Please design the rear end frame of a tall instrument housing, 100 a year. It closes the end of a sheet-metal tube and seats a removable cover.

- Tube: 130 × 234 mm outside, 1.52 mm sheet, 3 mm outer corner radius. It ends 4 mm short of the housing's rear face and is welded to your frame.
- One long side of the tube is open. A closing plate inside it ends 8 mm from the rear face and is welded to you too.
- Cover: 121.4 × 225.4 × 1.52 mm, corner radius 2.2, flush with the rear face. Its foam gasket is 2.3 mm thick and should be squeezed by a third.
- Hexagon posts, 9.5 mm across flats, pull the cover in. They stand 14.5 mm in from the outer sides and must pass your opening.

The housing stands in a hot cell, gets wiped with alcohol, and is polished after welding.

The frame has to weld to the tube, stay flat and give the cover an even seat. Stainless 304 welds to the sheet and polishes with it. A bent sheet frame would not hold the seat's depth, so this one is milled from 7.94 mm plate.

The outer 4 mm is a full-size rim of 130 × 234 mm, with its edge rounded to 2 mm. Behind it a spigot of 126.7 × 230.7 mm enters the tube with 0.13 mm of room a side, so the tube locates itself for welding. The spigot ends 7.94 mm from the face, where the closing plate meets it.

The cover's rebate is 122 × 226 mm and 3.04 mm deep. Less the 1.52 mm cover, that leaves 1.52 mm for the 2.3 mm gasket: a squeeze of a third. The rebate's 2.5 mm corners suit a 5 mm cutter and leave 0.3 mm all round. A ledge 2 mm wide presses on the gasket's outer edge. The window of 118 × 222 mm clears the posts by about 3 mm.

CAD program (CadQuery, mm):

```python
"""Tall frame."""

import cadquery as cq

SHEET, PLATE = 1.52, 3.04
MODULE_W = 130
MODULE_H = 78
TALL = (MODULE_W, 3 * MODULE_H)
CORNER = 2 * SHEET
FRAME_T, FRAME_RIM, FRAME_R = 7.94, 4, 2
FRAME_BORDER, FRAME_LEDGE, FRAME_SPIGOT, REBATE_R = 4, 6, 1.65, 2.5


def rounded_block(w, h, r, depth, top=0):
    """A block with rounded corners, down from the height top."""
    return (
        cq.Workplane("XY", origin=(0, 0, top))
        .rect(w, h)
        .extrude(-depth)
        .edges("|Z")
        .fillet(r)
    )


size = TALL

w, h = size
part = rounded_block(w, h, CORNER, FRAME_RIM).faces(">Z").edges().fillet(FRAME_R)

# the spigot that the tube is welded on
spigot = rounded_block(
    w - 2 * FRAME_SPIGOT, h - 2 * FRAME_SPIGOT, SHEET, FRAME_T - FRAME_RIM, top=-FRAME_RIM
)

# the window
window = rounded_block(w - 2 * FRAME_LEDGE, h - 2 * FRAME_LEDGE, REBATE_R, FRAME_T)

# the cover's rebate
rebate = rounded_block(w - 2 * FRAME_BORDER, h - 2 * FRAME_BORDER, REBATE_R, PLATE)

result = part.union(spigot).cut(window).cut(rebate)
```
